Two steppers on our engraver hang beside the frame, and each needs a mount. From the motor's axis: its face has a 22 mm pilot and four M3 holes on a 31 mm square. The frame profile is 20 mm wide and starts 20 mm away, with a slot for M5 nuts along its middle, 30 mm away. The M5 washers are 10 mm across.

The same part must serve both places. In one of them the desk is 40 mm from the axis on the frame's side, and a moving table passes 22 mm away on the other.

The motor gives 0.25 N m, and its screw pushes or pulls along the axis with 20 N in a cut and up to 118 N in a jam. It runs warm for hours. 6,000 a year.

A flat plate does this job: the motor's face and the frame's face are parallel, so one seats on each side of the plate and nothing needs bending. Mild steel S235 is cheap, doesn't creep beside a warm motor, and is cut by laser without a tool.

It is 42 x 60 mm, reaching 21 mm on the table's side and 39 mm towards the desk, so 1 mm stays free at both. The pilot sits in a 22.3 mm bore, which centres the motor. The two M5 holes are 32 mm apart, as wide as 10 mm washers allow on 42 mm.

The thickness comes from the axial push. It is worst away from the frame, where only the M5 screws hold the plate. In a jam, 118 N x 30 mm at their holes, on (42 - 2 x 5.5) x 3² / 6 = 46.5 mm³, gives 76 MPa, a third of the steel's 235 MPa yield. In a cut the plate bends about 0.009 mm. At half the thickness the jam would give about 300 MPa, which is past yield, and the plate would bend eight times as far. Zinc plating keeps off rust.

The model, in build123d:

```python
"""Motor plate. The motor's axis is at the origin, the two frame screws toward -y."""

from build123d import *

PROFILE = 20
M3_CLEAR = 3.4
M5_CLEAR = 5.5
SUPPORT_CENTRE = 20
MOTOR_HOLES = 31
PLATE_W = 42
PLATE_L = 60
PLATE_T = 3
PLATE_CORNER = 2
PLATE_BORE = 22.3
PLATE_REACH = SUPPORT_CENTRE + PROFILE / 2
PLATE_HOLES = 32

with BuildPart() as plate:
    with BuildSketch():
        with Locations((0, (PLATE_W - PLATE_L) / 2)):
            RectangleRounded(PLATE_W, PLATE_L, PLATE_CORNER)
        Circle(PLATE_BORE / 2, mode=Mode.SUBTRACT)
        with GridLocations(MOTOR_HOLES, MOTOR_HOLES, 2, 2):
            Circle(M3_CLEAR / 2, mode=Mode.SUBTRACT)
        with Locations((0, -PLATE_REACH)), GridLocations(PLATE_HOLES, 0, 2, 1):
            Circle(M5_CLEAR / 2, mode=Mode.SUBTRACT)
    extrude(amount=PLATE_T)

result = plate.part
```
